The two front legs of a countertop cooker end above the worktop and need feet that don't slip or mark it.

- Each leg's flat end must stand 4 mm above the worktop.
- It has a 3.0 mm round hole, straight up through 8 mm of material and open into the base above.
- The foot carries about 3 N.
- It must stay on when the cooker is lifted or dragged, and go in from below without glue or tools.
- The base gets warm, and the worktop may be wet or greasy.
- Two per cooker, 200,000 a year.

Grip on a wet worktop and tolerance of warmth suggest silicone, which is also soft enough to fix itself.

The pad is 6.5 mm across and 4 mm high, with its lower edge rounded. Under 3 N its flat face, 5.3 mm across, sees about 0.14 MPa, so it hardly sinks.

A 2.9 mm stem fits the 3.0 mm hole and is 0.1 mm longer than the hole is deep. Above it comes a barb, 3.8 mm across at its shoulder, that tapers to 2.2 mm over 2.5 mm. The taper leads it in from below. Once through, the shoulder springs out and rests on the hole's upper edge.

A push from below can't be relied on to put the pad in by hand. The barb must shrink from 3.8 to 3.0 mm, which takes several newtons, but in silicone of about 2.5 MPa stiffness a push of some 1 N already swells the 2.9 mm stem until it fills the hole and jams. So the barb's tip runs on into a tail 2.2 mm across and 20 mm long, moulded in one with it. The tail is threaded up from below and pulled from inside the open base, which stretches and thins the barb instead of swelling the stem. When the barb meets the hole, about 13 mm of tail stands out above for the fingers. A pull of 8 N puts 2.1 MPa on the tail, and silicone bears some 6 MPa. The tail can stay on, as it ends 22.6 mm above the hole and the base has 38 mm of free height there.

The piece is compression-moulded and parted at the pad's shoulder. The barb stands out only about 0.45 mm from the stem, so it can be stripped from the mould without a slide. The tail follows it out, and its deep, narrow cavity is vented at the end.

CAD program (FreeCAD, mm):

```python
"""Foot pad."""

import FreeCAD as App
import Part
from FreeCAD import Vector

LEG_Z = 4
PAD_D = 6.5
STEM_D, STEM_H, BARB, BARB_H = 3, 8, 0.4, 2.5
TAIL_L = 20  # the barb is pulled in by its tail, as a push would jam the stem


def make_foot_pad():
    pad = Part.makeCylinder(PAD_D / 2, LEG_Z)
    pad = pad.makeFillet(0.6, [e for e in pad.Edges if e.CenterOfMass.z < 0.01])
    # stem and barb
    stem = Part.makeCylinder(STEM_D / 2 - 0.05, STEM_H + 0.1, Vector(0, 0, LEG_Z))
    barb = Part.makeCone(
        STEM_D / 2 + BARB,
        STEM_D / 2 - BARB,
        BARB_H,
        Vector(0, 0, LEG_Z + STEM_H + 0.1),
    )
    tail = Part.makeCylinder(STEM_D / 2 - BARB, TAIL_L, Vector(0, 0, LEG_Z + STEM_H + 0.1 + BARB_H))
    return pad.multiFuse([stem, barb, tail]).removeSplitter()


result = make_foot_pad()
Part.show(result)
```
